Behind a drone's camera bay, a status light shines through the top of the foam body, and warm air leaves beside it. A small part is needed to close the opening round them.

- Datum: the lamp's vertical axis.
- The opening in the foam is about 11 mm wide, and runs from 17 mm ahead of the axis to 6 mm behind it.
- The light's dome is 8.6 mm across and is held by this part.
- The air needs at least 10 mm² of free area ahead of the lamp. Grass stems of 3 mm must stay out.
- The foam's top is curved and falls toward the tail. The part must lie flush with it and needn't come off again.
- It sees sunlight, rain and handling, but no load beyond a thumb.
- Yearly need: 800.

Foam alone would give the dome a ragged, weak edge, so a thin plate carries it and spreads its bond. The plate is 29 mm wide and 37 mm long with rounded ends, and overlaps the opening by about 9 mm at the sides and in front, and by 4.5 mm behind. That ring is its gluing surface.

It is 1.2 mm thick and follows the body's curve on both faces, so it lies flush in a seat of even depth. The hole for the dome is 8.8 mm, which leaves at least 0.1 mm all round for adhesive.

A slot 2 mm wide and 6 mm long, centred 13 mm ahead of the lamp, lets the air out. It has about 11 mm² of free area, and a 3 mm stem can't enter.

ASA stands sunlight. Injection moulding gives the double curve, both openings and a clean edge without further work.

The part in build123d (millimetres):

```python
"""Light bezel, as it lies in the body.

The origin is at the body's nose, on the level plane where the foam halves part; y points forward and z up.
"aft" is the distance behind the nose. The lamp's axis, the brief's datum, is at x = 0, y = -381.
"""

import math
from bisect import bisect
from functools import cache
from itertools import accumulate
from build123d import *

NECK_AFT = 411  # where the foam ends
POD_ROWS = [  # aft, half width, height, depth, fullness above and below, fairing width and height, keel
    (0, 8, 3, 2, 2, 2, 0, 3, 0),
    (2, 21, 7, 3, 2.1, 2.1, 0, 3, 0),
    (6, 31, 12, 5, 2.2, 2.2, 0, 3, 0),
    (19, 47, 21, 10, 2.4, 2.3, 0, 3, 0),
    (39, 63, 30, 16, 2.6, 2.3, 0, 3, 2),
    (60, 75, 37, 23, 2.8, 2.3, 0, 3, 4),
    (80, 84, 42, 29, 2.9, 2.3, 2, 3, 5),
    (100, 90, 45, 35, 3.1, 2.3, 12, 5, 4),
    (120, 94, 47, 40, 3.2, 2.4, 18, 8, 3),
    (160, 97, 49, 48, 3.3, 2.6, 18, 15, 1),
    (200, 97, 48, 53, 3.3, 2.7, 18, 18, 0),
    (240, 96, 47, 54, 3.3, 2.8, 18, 17, 0),
    (280, 92, 44, 54, 3.3, 2.8, 17, 13, 0),
    (320, 83, 40, 49, 3.1, 2.7, 16, 11, 0),
    (348, 72, 37, 43, 2.8, 2.5, 17, 14, 0),
    (372, 57, 33, 37, 2.5, 2.3, 16, 13, 0),
    (392, 41, 30, 32, 2.2, 2.1, 3, 5, 0),
    (NECK_AFT, 33, 28, 28, 2, 2, 0, 3, 0),
    (440, 25.5, 25.5, 25.5, 2, 2, 0, 3, 0)]  # the lines run on into the motor mount
FAIRING_FADE = 3.5  # height over which the fairing runs out into the pod
KEEL_HALF_WIDTH = 18
FOAM_DRAFT = 2
BOND = 0.1  # room for adhesive on each side of the dome
PANEL = 1.2
BEZEL_AFT = 373
BEZEL_SIZE = (29, 37)
LIGHT_AFT = 381
LIGHT_D = 8.6
VENT_AFT = 368
VENT_SIZE = (2, 6)


def sin(degrees):
    return math.sin(math.radians(degrees))


def cos(degrees):
    return math.cos(math.radians(degrees))


def tan(degrees):
    return math.tan(math.radians(degrees))


def through(rows, stations, t):
    """The row at t, on curves that pass through the rows and never overshoot them."""
    k = min(max(bisect(stations, t) - 1, 0), len(rows) - 2)
    step = stations[k + 1] - stations[k]
    u, out = (t - stations[k]) / step, []
    for column in zip(*rows):
        rates = [(column[i + 1] - column[i]) / (stations[i + 1] - stations[i]) for i in (max(k - 1, 0), k, min(k + 1, len(rows) - 2))]
        p, q = (2 * a * b / (a + b) if a * b > 0 else 0 for a, b in zip(rates, rates[1:]))
        out.append((1 + 2 * u) * (1 - u) ** 2 * column[k] + u * (1 - u) ** 2 * step * p + u * u * (3 - 2 * u) * column[k + 1] + u * u * (u - 1) * step * q)
    return out


def evenly(rows, count):
    """Rows at even steps along the outline, so that a loft through them doesn't bulge."""
    run = [0, *accumulate(math.hypot(b[0] - a[0], b[1] + b[6] - a[1] - a[6]) for a, b in zip(rows, rows[1:]))]
    return [through(rows, run, run[-1] * k / (count - 1)) for k in range(count)]


def spline(points):
    return Edge.make_spline([Vector(p) for p in points], parameters=list(range(len(points))))


def arch(aft, half, high, fullness, side, fairing=0, fairing_z=0, keel=0, base=0):
    """A half section of the pod, above (side 1) or below (side -1) the height base."""
    fine = []
    for k in range(181):
        across, z = abs(cos(k / 2)) ** (2 / fullness), high * sin(k / 2) ** (2 / fullness)
        x = across * (half - z * tan(FOAM_DRAFT) + fairing / (1 + math.exp((z - fairing_z) / FAIRING_FADE)))
        fine.append((x, z + keel * math.exp(-(x / KEEL_HALF_WIDTH) ** 2) * (1 - across)))
    run = [0, *accumulate(math.dist(a, b) for a, b in zip(fine, fine[1:]))]
    quarter = [through(fine, run, run[-1] * (k / 14) ** 1.4) for k in range(15)]
    points = [(x, -aft, base + side * z) for x, z in quarter] + [(-x, -aft, base + side * z) for x, z in quarter[-2::-1]]
    return Wire([spline(points), Edge.make_line(points[-1], points[0])])


@cache
def pod(side):
    """The pod above or below the parting. The lower fairing is as wide as the upper, but runs out sooner."""
    sections = []
    for aft, half, high, deep, above, below, fairing, fairing_z, keel in evenly(POD_ROWS, 40):
        if side > 0:
            sections.append(arch(aft, half, high, above, 1, fairing, fairing_z))
        else:
            matched = fairing * (1 + math.exp(-fairing_z / 3 / FAIRING_FADE)) / (1 + math.exp(-fairing_z / FAIRING_FADE))
            sections.append(arch(aft, half, deep, below, -1, matched, fairing_z / 3, keel))
    return Solid.make_loft(sections)


def crown(drop):
    """The top of the pod, let down by drop: the underside of a panel, or its seat."""
    return Pos(0, 0, -drop) * pod(1)


def outline(points, radius=0, z=0):
    """A level face through corners given as x, aft."""
    face = Face(Wire.make_polygon([(x, -aft, z) for x, aft in points]))
    face = face if face.normal_at().Z > 0 else -face
    return face.fillet_2d(radius, face.vertices()) if radius else face


def post(x, aft, start, end, d, draft=0):
    """An upright cylinder or cone from height start to end, d across at end, and wider toward start by its draft."""
    way, length = math.copysign(1, end - start), abs(end - start)
    plane = Plane((x, -aft, start), z_dir=(0, 0, way))
    return Solid.make_cone(d / 2 + length * tan(draft), d / 2, length, plane) if draft else Solid.make_cylinder(d / 2, length, plane)


def rounded(x, aft, width, length, radius):
    """A level rectangle with round corners."""
    return outline([(x + i * width / 2, aft + j * length / 2) for i, j in ((1, -1), (1, 1), (-1, 1), (-1, -1))], radius)


def bezel_face():
    return rounded(0, BEZEL_AFT, *BEZEL_SIZE, BEZEL_SIZE[0] / 2 - 0.5)


def column(face, grow=0):
    """All of the pod's top that lies over this outline."""
    return Solid.extrude(Pos(0, 0, 15) * (Face(face.outer_wire().offset_2d(grow)) if grow else face), (0, 0, 45))


def skin_plate(face, thickness=PANEL):
    with BuildPart() as plate:
        add(column(face))
        add(pod(1), mode=Mode.INTERSECT)
        add(crown(thickness), mode=Mode.SUBTRACT)
    return plate.part


with BuildPart() as bezel:
    add(skin_plate(bezel_face()))
    add(post(0, LIGHT_AFT, 55, 20, LIGHT_D + 2 * BOND), mode=Mode.SUBTRACT)
    add(column(rounded(0, VENT_AFT, *VENT_SIZE, 0.9)), mode=Mode.SUBTRACT)

result = bezel.part
```
